This piece carries at least 28 headspace vials, 22.5 mm across and 78 high, from the preparation bench to a sampling robot, where a needle has to find each cap within 2 mm of its place. It stands on a flat sheet at z = 0 between 6 mm high lugs that leave 114.6 mm across, centred on x = 0, and 225.6 mm along, from y = -276.3 to -50.7; one more lug, 4.2 mm thick, stands at x = 27, y = -58 and must let it in one way round only. The needle reaches from y = -268 to -58, people lift it by hand with solvents about, and 800 a year are needed.

The lugs give the outline: 114 by 225 mm, with 0.3 mm of play on each side. Four by eight wells at 27 mm pitch make 32 places, from y = -258 to -69, all within reach, with 4 mm between wells.

The wells are 23 mm across and 26 deep in a height of 30, with a 1 mm lead-in. A leaning vial is then about 1.3 mm off at its cap, and 1.6 with the tray's own play.

A blind hole of 5.5 mm, 7 deep, takes the odd lug between two wells. Turned round, the tray stands on that lug and rocks. A 4 mm ledge at each end, 10 mm up, clears the lugs and gives the fingers hold.

Polypropylene stands most solvents and is light, about 0.4 kg here. I mill it from plate: the solid corners between wells would sink in a mould, and the straight walls have no draft.

The part in build123d (millimetres):

```python
"""Tray."""

from build123d import *

WELL_D = 23
WELL_LEAD_IN = 1
TRAY_HALF, TRAY_Y, TRAY_H, TRAY_FLOOR, TRAY_PITCH = 57, (-276, -51), 30, 4, 27
TRAY_PLACES = [(TRAY_PITCH * (i - 1.5), -258 + TRAY_PITCH * j) for j in range(8) for i in range(4)]
TRAY_KEY = (TRAY_PITCH, -58)
CUT = Mode.SUBTRACT
BELOW = (Align.CENTER, Align.CENTER, Align.MAX)
WAYS = {"+x": (1, 0, 0), "-x": (-1, 0, 0), "+y": (0, 1, 0), "-y": (0, -1, 0), "+z": (0, 0, 1), "-z": (0, 0, -1)}


def on(face, level, points):
    """Seats on the face that looks toward `face` at `level`; points give the other two coordinates."""
    k = "xyz".index(face[1])
    return [Location(Plane((*p[:k], level, *p[k:]), z_dir=WAYS[face])) for p in points]


def block(x0, x1, y0, y1, z0, z1, mode=Mode.ADD):
    with Locations(((x0 + x1) / 2, (y0 + y1) / 2, (z0 + z1) / 2)):
        Box(abs(x1 - x0), abs(y1 - y0), abs(z1 - z0), mode=mode)


def drill(seats, d, depth):
    with Locations(seats):
        Cylinder(d / 2, depth, align=BELOW, mode=CUT)


def well(seats, d, depth):
    """A plain hole with a wide lead-in."""
    with Locations(seats):
        Cylinder(d / 2, depth, align=BELOW, mode=CUT)
        Cone(d / 2, d / 2 + WELL_LEAD_IN, WELL_LEAD_IN, align=BELOW, mode=CUT)


with BuildPart() as tray:
    block(-TRAY_HALF, TRAY_HALF, *TRAY_Y, 0, TRAY_H)
    block(-TRAY_HALF, TRAY_HALF, TRAY_Y[0] - 4, TRAY_Y[1] + 4, 10, 14)
    well(on("+z", TRAY_H, TRAY_PLACES), WELL_D, TRAY_H - TRAY_FLOOR)
    drill(on("-z", 0, [TRAY_KEY]), 5.5, 7)  # one lug enters here, so that it seats one way only

result = tray.part
```
